A laser scanner of 190 g stands on a moulded nylon shelf, 4 mm thick, in the skirt of an indoor robot. Its screws come from below, and their small heads would sink into the nylon over the years and let the scanner tilt. Design the backing piece that goes under the shelf.

With the scanner's axis as datum, its four M3 threads lie on a 40 mm square and are 6 mm deep. The screws are M3 × 10 with 5.7 mm heads. A 16 mm hole on the axis lets the scanner's plug through the shelf and must stay free. Apart from the scanner's weight, the only load is the screws' own tension and the shaking from floor joints. 200 a year.

The backing piece has to spread four small screw loads over soft nylon, so a flat steel plate is enough. It is laser-cut from 2 mm S235, tumbled and zinc plated.

Two millimetres also suits the screw: 10 − 2 − 4 leaves 4 mm in the scanner's 6 mm threads, so it cannot bottom. The plate is 56 mm square, 8 mm beyond the screw centres on every side, with 8 mm corner radii.

It bears on about 2,840 mm² of nylon, where the four heads alone would press on about 66 mm². The middle hole is 16 mm, the same as the shelf's, so the plug passes both. The screw holes are 3.4 mm.

The model, in build123d:

```python
"""Scanner plate."""

from build123d import *

SIDES = (1, -1)  # the robot's left, then its right
CLEAR = {3: 3.4, 4: 4.5, 5: 5.5, 6: 6.6, 8: 9}  # clearance holes, ISO 273
SCANNER_HOLES = 40
THIN_T = 2


def grid(size, at=(0, 0)):
    """The corners of a rectangle."""
    return [(at[0] + i * size[0] / 2, at[1] + k * size[1] / 2) for k in (-1, 1) for i in SIDES]


def bores(places, diameter):
    """A sketch of equal holes."""
    with BuildSketch() as holes:
        with Locations(places):
            Circle(diameter / 2)
    return holes.sketch


def plate(outline, thick, *holes):
    """A flat piece on z = 0 with its holes, each (places, diameter)."""
    with BuildPart() as piece:
        with BuildSketch():
            add(outline)
            for places, diameter in holes:
                add(bores(places, diameter), mode=Mode.SUBTRACT)
        extrude(amount=thick)
    return piece.part


result = plate(RectangleRounded(SCANNER_HOLES + 16, SCANNER_HOLES + 16, 8, mode=Mode.PRIVATE), THIN_T, ([(0, 0)], 16), (grid((SCANNER_HOLES,) * 2), CLEAR[3]))
```
